Sprue pliers on a take-out robot close two identical jaws on plastic sprues of 3 to 12 mm. Design the jaw. Positions are from its pivot, jaw open: x outward from the tool's axis, z toward the tip.

- Pivot pin: 3.98 mm. The tool's axis lies at x = -8.75.
- It swings in a 10.2 mm slot that is open at both sides and reaches 27 mm below the pivot.
- A roller 8 mm in diameter and 5 mm wide turns on a 3 x 10 mm dowel at (-3.5, -12). A wedge pushes it outward with about 170 N.
- An opening spring, 5.4 mm outside, lies across the tool at z = 11 and ends at x = 2.
- The jaw turns 16.5 degrees to close. The tips then meet, about 40 mm above the pivots, and must open at least 20 mm.
- Grip at the tip: 45 N, on warm, slippery plastic.
- Nothing may stand more than 15 mm outward of the pivot.
- We need 2,000 a year.

The shape is a flat profile, so it is milled from 7075 plate, faced to 10 mm and hard anodised against wear by sprues.

The tip lies at (3, 41), which opens the pair 2 × 11.75 = 23.5 mm. A 0.9 mm land there is cut at the closing angle, so closed tips meet flat. Below it the inner face is hollowed to a 33 mm radius and carries 13 right-angled grooves, 0.95 mm deep, to bite into slippery plastic.

The tail is forked by a 25 mm saw, 5.2 mm wide, leaving 0.4 mm behind the roller. Each cheek is 2.4 mm thick and holds the dowel in a 2.98 mm press seat. Such thin cheeks are a reason for the stronger alloy. The seats are plugged during anodising: the coating would close them by 0.03 mm and raise the interference from about 0.025 to 0.055 mm, too much for these cheeks.

A 6.8 mm pocket seats the spring. Behind it 8.4 mm of metal remains: 45 × 30/(10 × 8.4²/6) = 11 MPa, so bending does not decide the section. The pivot hole is 4.05 mm before coating.

The part in FreeCAD (millimetres):

```python
"""Large jaw."""

import math
import FreeCAD as App
import Part
from FreeCAD import Vector

EDGE = 0.3  # broken edges and the mouths of holes
SLOT_PLAY = 0.2  # the roller in its fork
FORK_ROOM = 0.4
DOWEL_PRESS = 0.02  # the roller dowel's seat is reamed this much undersize
LP_PIVOT_X = 8.75
LP_PIVOT_D = 4.05
LJ_T = 10
LJ_TIP, LJ_LAND, LJ_HOLLOW = (3, 41, 0), 0.9, (-29.5, 35, -33)  # the tips meet flat, on their lands
LJ_BACK, LJ_KNEE = [(3.4, -19.8, 1), (-19, -1, 30), (7, 39.2, 2)], (0, 11, 4.6)
LJ_WAIST = (-14.5, -3.5, -10)
LJ_ROLLER = dict(at=(-3.5, -12), d=8, width=5, seat=3 - DOWEL_PRESS, cheek=3.3, saw=25, saw_way=195)  # runs on the wedge, in a sawn fork
LJ_TEETH, LJ_TOOTH_PITCH, LJ_TOOTH_DEPTH, LJ_TOOTH_Z = 13, 1.85, 0.95, 39.9
LJ_POCKET_D, LJ_POCKET_X, LJ_POCKET_Z = 6.8, 2, 11
Y = Vector(0, 1, 0)


def tangent(a, b):
    """The straight edge from one round to the next: its start, its end and its heading."""
    dx, dz = b[0] - a[0], b[1] - a[1]
    heading = math.atan2(dz, dx) - math.asin((b[2] - a[2]) / math.hypot(dx, dz))
    start, end = [on_round(corner, heading) for corner in (a, b)]
    return start, end, heading


def on_round(corner, heading):
    """The point of a round where the outline has this heading."""
    x, z, r = corner
    return Vector(x + r * math.sin(heading), 0, z - r * math.cos(heading))


def rounded_outline(rounds):
    """A face in the XZ plane; rounds (x, z, r) run counterclockwise, hollows have a negative r."""
    straights = [tangent(a, b) for a, b in zip(rounds, rounds[1:] + rounds[:1])]
    edges = []
    for before, (start, end, heading), corner in zip(straights[-1:] + straights, straights, rounds):
        if corner[2]:
            turn = (heading - before[2]) % (2 * math.pi)
            if corner[2] < 0:
                turn -= 2 * math.pi
            middle = on_round(corner, before[2] + turn / 2)
            edges.append(Part.Arc(before[1], middle, start).toShape())
        edges.append(Part.LineSegment(start, end).toShape())
    return Part.Face(Part.Wire(edges))


def pin_hole(d, thickness, place):
    """Hole along y at place (x, z), countersunk in both faces."""
    half = thickness / 2
    x, z = place
    hole = Part.makeCylinder(d / 2, thickness, Vector(x, -half, z), Y)
    mouths = [
        Part.makeCone(d / 2 + EDGE, d / 2, EDGE, Vector(x, -half, z), Y),
        Part.makeCone(d / 2 + EDGE, d / 2, EDGE, Vector(x, half, z), -Y),
    ]
    return hole.multiFuse(mouths)


def teeth_gaps(roots, reach, thickness):
    """Right-angled V grooves that open toward -x."""
    gaps = []
    for x, z in roots:
        points = [
            Vector(x, -thickness, z),
            Vector(x - reach, -thickness, z + reach),
            Vector(x - reach, -thickness, z - reach),
        ]
        gaps.append(Part.Face(Part.makePolygon(points + points[:1])).extrude(Y * (2 * thickness)))
    return gaps


def closing_angle(pivot_x, tip):
    """How far a jaw turns until its tip is on the tool's axis."""
    return math.degrees(math.asin(pivot_x / math.hypot(tip[0], tip[1])) + math.atan2(tip[0], tip[1]))


def fork_centre(roller):
    """Where the saw that cuts a roller's fork comes to rest."""
    x, z = roller["at"]
    away = (roller["saw"] - roller["d"]) / 2 - FORK_ROOM
    way = math.radians(roller["saw_way"])
    return x + away * math.cos(way), z + away * math.sin(way)


LP_CLOSE = closing_angle(LP_PIVOT_X, LJ_TIP)


def large_jaw_outline():
    close = math.radians(LP_CLOSE)
    land = (LJ_TIP[0] + LJ_LAND * math.sin(close), LJ_TIP[1] + LJ_LAND * math.cos(close), 0)
    return [*LJ_BACK, land, LJ_TIP, LJ_HOLLOW, LJ_KNEE, LJ_WAIST, (*LJ_ROLLER["at"], LJ_ROLLER["cheek"])]


def large_tooth_roots():
    x, z, r = LJ_HOLLOW
    heights = [LJ_TOOTH_Z - k * LJ_TOOTH_PITCH for k in range(LJ_TEETH)]
    return [(x + math.sqrt(r**2 - (h - z) ** 2) + LJ_TOOTH_DEPTH, h) for h in heights]


outline = large_jaw_outline()
thickness = LJ_T
roots = large_tooth_roots()
pivot_d = LP_PIVOT_D
roller = LJ_ROLLER
pocket_d = LJ_POCKET_D
pocket_x = LJ_POCKET_X
pocket_z = LJ_POCKET_Z

profile = rounded_outline(outline).translated(Y * (-thickness / 2))
jaw = profile.extrude(Y * thickness)
rims = [e for e in jaw.Edges if abs(abs(e.CenterOfMass.y) - thickness / 2) < 1e-4]
jaw = jaw.makeChamfer(EDGE, rims)
jaw = jaw.cut(teeth_gaps(roots, 3, thickness))
jaw = jaw.cut(pin_hole(pivot_d, thickness, (0, 0)))
jaw = jaw.cut(pin_hole(roller["seat"], thickness, roller["at"]))

fork_x, fork_z = fork_centre(roller)
fork_width = roller["width"] + SLOT_PLAY
jaw = jaw.cut(Part.makeCylinder(roller["saw"] / 2, fork_width, Vector(fork_x, -fork_width / 2, fork_z), Y))

# seat of the opening spring
jaw = jaw.cut(Part.makeCylinder(pocket_d / 2, 2 * thickness, Vector(pocket_x, 0, pocket_z), Vector(-1, 0, 0)))

result = jaw.removeSplitter()
Part.show(result)
```
